- Couples a gear motor to the top of a revolving door in a robot. Height zero is the door's upper face.
- Door: a 4 mm end plate with a 14.3 mm hole on the axis and two 3.4 mm holes 12 mm to either side.
- Motor shaft: 6 mm, coming down to height 6. It has a flat 2.5 mm from its centre.
- A fixed plate lies from height 11 to 17. Its cutout is 28 mm wide, and leaves 13.5 mm from the axis on the nearest other side. The motor's carrier closes it at height 17. The heads of the motor's screws hang from the carrier down to height 14, the nearest 9.3 mm from the axis.
- The motor must lift off upward with its shaft.
- The door's weight rests on another pivot. Turning takes under 0.2 N m; running onto a stop can take the motor's peak of 2 N m.
- 900 pieces a year.

Two heights shape this part. Below the fixed plate there is room for a broad foot; inside its cutout only a slim boss fits. So I turn a 32 mm flange, 6 mm thick, with a 16 mm boss that ends at height 16, 1 mm under the motor's carrier.

A 14 mm spigot on the underside centres the hub in the door's plate. The flange has two M3 threads for screws from below, and its 6 mm give them their full grip. The bore is reamed to 6 mm and countersunk at the mouth, so the shaft finds its way in from above. It engages over 10 mm.

One M3 set screw presses on the shaft's flat. It sits at height 8.5, in the gap between flange and plate, where a key can reach it; loosened, it lets the motor lift off. Whether it holds 2 N m at the stop is to be tested. The material is 6061-T6, anodised.

The part in CadQuery (millimetres):

```python
"""Door hub."""

import cadquery as cq

DOOR_HUB_R = 16
DOOR_HUB_SCREW = 12
DOOR_SPIGOT = 14
DOOR_SET_Z = 8.5

DOOR_HUB_SCREWS = [(0, -DOOR_HUB_SCREW), (0, DOOR_HUB_SCREW)]
SPIGOT = [(DOOR_SPIGOT / 2 - 0.5, -3.5), (DOOR_SPIGOT / 2, -3), (DOOR_SPIGOT / 2, 0), (DOOR_HUB_R, 0)]
DOOR_HUB = [(7.5, 16), (8, 15.5), (8, 6), (DOOR_HUB_R, 6)]

hub = (
    cq.Workplane("XZ")
    .polyline([(0, SPIGOT[0][1]), *SPIGOT, *DOOR_HUB[::-1], (0, DOOR_HUB[0][1])])
    .close()
    .revolve(360, (0, 0), (0, 1))
    .faces(">Z")
    .workplane(origin=(0, 0, 0))
    .cskHole(6, 7, 90)
    .pushPoints(DOOR_HUB_SCREWS)
    .hole(3)
)
set_screw = cq.Workplane("YZ", origin=(0, 0, DOOR_SET_Z)).circle(3 / 2).extrude(10)

result = hub.cut(set_screw)
```
